Please close the open end of a push handle. A helper steers a walking frame by it all day, so the end must be smooth to the palm and keep cleaning fluid out of the tube.

The handle is a steel tube, 28 mm outside with a 1.2 mm wall, cut square and powder coated. A foam grip of 37 mm outside diameter covers it right up to the cut end. The first 30 mm of bore are straight and empty. The other handle's end faces this one 72 mm away and gets the same plug, so let the plug stand out by no more than 20 mm. The only loads are knocks and the pull of a hand sliding off. It is never taken out again. 120 a year.

At 120 a year a mould would not pay, so I turn and part the plug from ABS rod.

The tube's bore is 28 - 2 x 1.2 = 25.6 mm. The shank is 25.4 mm, which leaves 0.1 mm all round for glue, and 18 mm long, so that it stands straight and has plenty of bonded surface. A chamfer 2 mm long leads it in past the coated edge. Powder coat is 0.06 to 0.1 mm thick and would fill most or all of the glue's gap, so the bore must be masked to a depth of 20 mm while the handle is coated.

The head is 29 mm across. It overlaps the tube by 0.5 mm all round, so the cut edge is covered and the seam sealed, and it stays well inside the 37 mm grip. It stands out by 12 mm, and its rim has a 2 mm chamfer, so the palm finds no sharp edge.

The part in CadQuery (millimetres):

```python
"""Push plug."""

import cadquery as cq

PUSH_WALL = 1.2
HANDLE_D = 28
PLUG_L, PLUG_SHANK = 12, 18


def turned(corners):
    """Revolves corners (diameter, z) about Z."""
    return (
        cq.Workplane("XZ")
        .polyline([(d / 2, z) for d, z in corners])
        .close()
        .revolve(360, (0, 0), (0, 1))
    )


def plug_section(wall):
    fit = HANDLE_D - 2 * wall - 0.2
    return [
        (0, -PLUG_SHANK),
        (fit - 2, -PLUG_SHANK),
        (fit, 2 - PLUG_SHANK),
        (fit, 0),
        (HANDLE_D + 1, 0),
        (HANDLE_D + 1, PLUG_L - 2),
        (HANDLE_D - 3, PLUG_L),
        (0, PLUG_L),
    ]


wall = PUSH_WALL

result = turned(plug_section(wall))
```
